- Middle cover of a robot's head, between the face and the back cover; 5 a year.
- Datum: on the head's middle plane, 22 above its underside; y back, z up, mm.
- Both neighbours show the same outline: 194 wide, z −22 to 106, corners of radius 20. The face ends at y −26, and the back cover starts at y 6.
- Inside, a mount offers pads 2.15 below the top and inside each side. Screws of 2.9 mm enter at (±65, 2, 106) and (±97, 2, 24).
- The neck comes up through the underside. As the head turns 80° and tilts 30°, the neck's corners stay within x ±47 over the full depth.
- It carries only its own weight and the touch of hands, in a dry room.

This piece continues the outline of its neighbours and carries no load, so a plain band with a 2 mm wall does the job. It is 31.7 mm deep, which leaves 0.15 mm at each seam for small printing errors.

The underside is cut away 94 mm wide from front to back, to let the neck pass at every angle of the head. That turns the closed band into an arch. The two side screws hold its legs, and the two top screws hold the crown. The wall leaves 0.15 mm to each pad, and the screws take that up. Their 3.4 mm holes give a little room to line up the seams.

I print it in PLA on its front rim. The wall then rises straight up with no support, and the visible outside stays clean. A brim holds the thin rim down on the bed.

The part in CadQuery (millimetres):

```python
"""Head ring shell."""

import cadquery as cq

WALL = 2
SLIP = 0.15
CLEAR_M3 = 3.4
HEAD_W = 194
HEAD_H = 128
HEAD_R = 20
HEAD_BOTTOM = -22
FACE_SEAM = -26
BACK_SEAM = 6
HEAD_OPENING = (37, -41, 2)
HEAD_SWING = 47  # half the opening behind the face: the neck's corners pass through it when the head looks up and aside
HEAD_TOP_X = 65
HEAD_SIDE_Z = 24
HEAD_PAIR = 4


def head_block(front, back, inset=0):
    """The head's rounded outline, inset and extruded between two y limits."""
    return (
        cq.Workplane("XZ", origin=(0, back, HEAD_BOTTOM + HEAD_H / 2))
        .rect(HEAD_W - 2 * inset, HEAD_H - 2 * inset)
        .extrude(back - front)
        .edges("|Y")
        .fillet(max(HEAD_R - inset, 8))
    )


def head_opening():
    _, front, top = HEAD_OPENING
    return (
        cq.Workplane("XY")
        .box(2 * HEAD_SWING, 60 - front, top + 40, centered=(True, False, False))
        .translate((0, front, -40))
    )


screw_y = BACK_SEAM - HEAD_PAIR
top_screws = (
    cq.Workplane("XY", origin=(0, screw_y, HEAD_BOTTOM + HEAD_H + 0.5))
    .pushPoints([(HEAD_TOP_X, 0), (-HEAD_TOP_X, 0)])
    .circle(CLEAR_M3 / 2)
    .extrude(-(WALL + 1.5))
)
side_screws = (
    cq.Workplane("YZ", origin=(0, screw_y, HEAD_SIDE_Z))
    .circle(CLEAR_M3 / 2)
    .extrude(HEAD_W / 2 + 0.5, both=True)
)

ring = (
    head_block(FACE_SEAM + SLIP, BACK_SEAM - SLIP)
    .cut(head_block(FACE_SEAM, BACK_SEAM, WALL))
    .cut(head_opening())
    .cut(top_screws)
    .cut(side_screws)
)

result = ring
```
